For the gripper of a school robot arm: a toothed part that sits on a 9 g servo's horn and drives the left jaw. Position everything from the servo shaft, which points down.

The jaw's axis is 28.8 mm ahead and 8.5 mm to the left, 30 mm away. The jaw's gear turns at 1 to 1 through 61.5 degrees. Its round-tipped teeth are 36 degrees apart, 4.5 mm thick, and reach 17.55 mm from its axis; with the jaws closed, the first of them points straight at the shaft and the others follow on its left.

The horn has a 7 mm hub that passes up into your part, and two opposite arms that lie against its underside. Two 2 mm screws, 11 mm to each side of the shaft, join them. The horn can be set at any angle to the teeth. Stall torque is 0.16 N m. Annual quantity 3,000; tooling is out of the question.

Cutting the teeth and the horn's seat in one piece saves a part and a joint. It is laser-cut from 3 mm acrylic.

The 1 to 1 ratio over 30 mm gives a 15 mm pitch radius. The swing is less than two tooth pitches, so four teeth are enough. The first two straddle the line to the jaw's axis, because a tooth of the other gear points there when the jaws are closed.

The horn screws, 11 mm out, would break through the 12 mm root disc. A 7 mm wide strip with round ends, reaching 14.5 mm each way, carries them with 2.35 mm of wall. I turn it so that its ends lie outside the toothed arc, where the other gear's teeth never come.

The hub hole is 7.3 mm and the screw holes 2.3 mm. At stall a tooth's root sees about 8 MPa, from 9.1 N at the tip.

The model, in CadQuery:

```python
"""Servo gear."""

from math import acos, asin, cos, degrees, hypot, radians, sin
import cadquery as cq

T = 3
PLAY = 0.3  # in slots and screw holes: takes the sheet's tolerance and the cut's 0.1
HUB_D = 7
HORN_SCREW_R = 11
HORN_SCREW_D = 2
JAW_X = 8.5
GEAR_R, GEAR_TEETH, GEAR_TOOTH = 15, 10, 4.5
GEAR_RISE = 0.3
ROOT_GAP, ROOT_R = 0.4, 0.6  # room under the tip; root fillet
GRIP_HORN_ANGLE = 70
MESH_ANGLE = degrees(acos(-JAW_X / (2 * GEAR_R)))  # from the left jaw's pivot to the servo shaft


def polar(r, angle):
    return r * cos(radians(angle)), r * sin(radians(angle))


def holes(d, *points):
    return cq.Workplane("XY").pushPoints(points).circle(d / 2).extrude(T)


def horn_seat(angle=0):
    hub = holes(HUB_D + PLAY, (0, 0))
    screws = holes(HORN_SCREW_D + PLAY, polar(HORN_SCREW_R, angle), polar(-HORN_SCREW_R, angle))
    return hub.union(screws)


def gear(pitch_r, tooth, rise, angles):
    """Clock-type teeth: radial flanks and a round tip."""
    centre = pitch_r + rise
    half = asin(tooth / 2 / centre)
    root = pitch_r - rise - tooth / 2 - ROOT_GAP
    # the disc's seam lies under the first tooth, clear of the root fillets
    body = cq.Workplane("XY").circle(root).extrude(T).rotate((0, 0, 0), (0, 0, 1), angles[0])
    for angle in angles:
        left, right = (polar(centre * cos(half), angle + sign * degrees(half)) for sign in (1, -1))
        body = body.union(
            cq.Workplane("XY")
            .moveTo(0, 0)
            .lineTo(*right)
            .threePointArc(polar(centre + tooth / 2, angle), left)
            .close()
            .extrude(T)
        )
    return (
        body.edges("|Z")
        .filter(lambda e: abs(hypot(e.Center().x, e.Center().y) - root) < 0.01)
        .fillet(ROOT_R)
    )


horn = cq.Workplane("XY").slot2D(2 * HORN_SCREW_R + HUB_D, HUB_D, GRIP_HORN_ANGLE).extrude(T)

wheel = (
    gear(GEAR_R, GEAR_TOOTH, GEAR_RISE, [MESH_ANGLE - 180 + (k - 0.5) * 360 / GEAR_TEETH for k in range(4)])
    .union(horn)
    .cut(horn_seat(GRIP_HORN_ANGLE))
)

result = wheel
```
